- Job: a silver dummy exhaust on the rear deck of a toy car, one on the left and one on the right.
- Neighbour: a flat, level deck of painted ABS. A rib stands on it, 6.5 mm long, 2.4 wide and 2.4 high, lengthwise to the car.
- Datum: a point on the deck on the rib's centre line. The rib runs from 1.5 mm ahead of it to 5 mm behind it.
- Second neighbour: a clear dome, on the side toward the car's middle. At deck level its wall is 2.7 mm from the rib's centre line 7 mm ahead of the datum, and 2.2 mm from it 9 mm ahead.
- The two places mirror each other. One part that fits both would be welcome.
- Loads: none in use, only scrapes when the car rolls over. It must not come off in a child's hand.
- Dry use, indoors and out.
- Quantity: 400,000 a year.

The pipe is symmetrical about its own centre line, so one ABS moulding serves both sides and one mould makes all 400,000.

It is 16.3 mm long and 6.2 wide at its foot, and 6.9 high. The dome comes closest to it 7 mm ahead of the datum, where the rounded foot reaches 2.5 mm from its centre line, which leaves a gap of 0.2 mm. Its front slopes up and back, so in a roll it meets the ground as a ramp, not as an edge. Every section shrinks upward, which lets it leave a simple two-part mould split at the flat underside.

A slot 6.6 x 2.5 mm and 2.5 deep drops over the deck's rib. The rib places the pipe and takes sideways knocks, while cement on the flat foot and in the slot holds it down. ABS suits that cement and the silver paint. But the cement must meet bare ABS, as on paint it holds no better than the paint does. So the rib and the deck under the foot are masked when the deck is painted, and the foot and slot when the pipe is.

Above the slot the body is solid, up to 4.4 mm thick. It may sink slightly there as it cools. I accept that on so small a curved piece. If the sink shows through the paint, the rear half of the slot can be made 2 mm deeper, which leaves up to 2.4 mm above it and takes nothing from the cemented foot. That doesn't help just ahead of the slot, where the body is solid too, up to about 4.5 mm thick. A pocket there would cost some of the cemented foot.

The model, in build123d:

```python
"""Tail pipe."""

from math import copysign, cos, pi, radians, sin, tan
from build123d import *

DRAFT = 0.6
PIPE = [(0, -9, 7.3, 3.1), (2, -6, 7.2, 3), (4, -2.6, 7.05, 2.85), (5.6, 0.6, 6.85, 2.5), (6.5, 2.9, 6.45, 1.8), (6.9, 4.4, 5.7, 0.7)]
PIPE_KEY = (-1.5, 5, 2.4, 2.4)  # from, to, width and height of the rib that carries it


def slope(angle=DRAFT):
    return tan(radians(angle))


def frustum(first, second):
    """A flat-sided solid between two polygons whose sides are parallel."""
    sides = [(first[k - 1], first[k], second[k], second[k - 1]) for k in range(len(first))]
    return Solid(Shell([Face(Wire.make_polygon(corners)) for corners in (first, second, *sides)]))


def block(xs, ys, zs, along="Z", draft=DRAFT):
    """A rib, pad or pocket: it has the given size at the first value of the axis named, and narrows toward the second."""
    spans, k = [xs, ys, zs], "XYZ".index(along)
    (u0, u1), (v0, v1) = sorted(spans[k - 2]), sorted(spans[k - 1])
    rings = []
    for level, e in zip(spans[k], (0, abs(spans[k][1] - spans[k][0]) * slope(draft))):
        corners = [(level, u, v) for u, v in ((u0 + e, v0 + e), (u1 - e, v0 + e), (u1 - e, v1 - e), (u0 + e, v1 - e))]
        rings.append([c[-k:] + c[:-k] for c in corners])
    return frustum(*rings)


def mound(rows, x=0, full=2):
    """A smooth body lofted upward through ovals (z, front, back, half width); full: 2 is an ellipse, more is squarer."""
    bulge = lambda v: copysign(abs(v) ** (2 / full), v)
    turns = [k * pi / 8 for k in range(16)]
    ovals = [[(x + half * bulge(sin(t)), (front + back) / 2 + (back - front) / 2 * bulge(cos(t)), z) for t in turns] for z, front, back, half in rows]
    return Solid.make_loft([Wire(Edge.make_spline(o, periodic=True, parameters=list(range(17)))) for o in ovals])


y0, y1, width, height = PIPE_KEY
with BuildPart() as pipe:
    add(mound(PIPE, full=2.8))
    add(block((-width / 2 - 0.05, width / 2 + 0.05), (y0 - 0.05, y1 + 0.05), (0, height + 0.1)), mode=Mode.SUBTRACT)

result = pipe.part
```
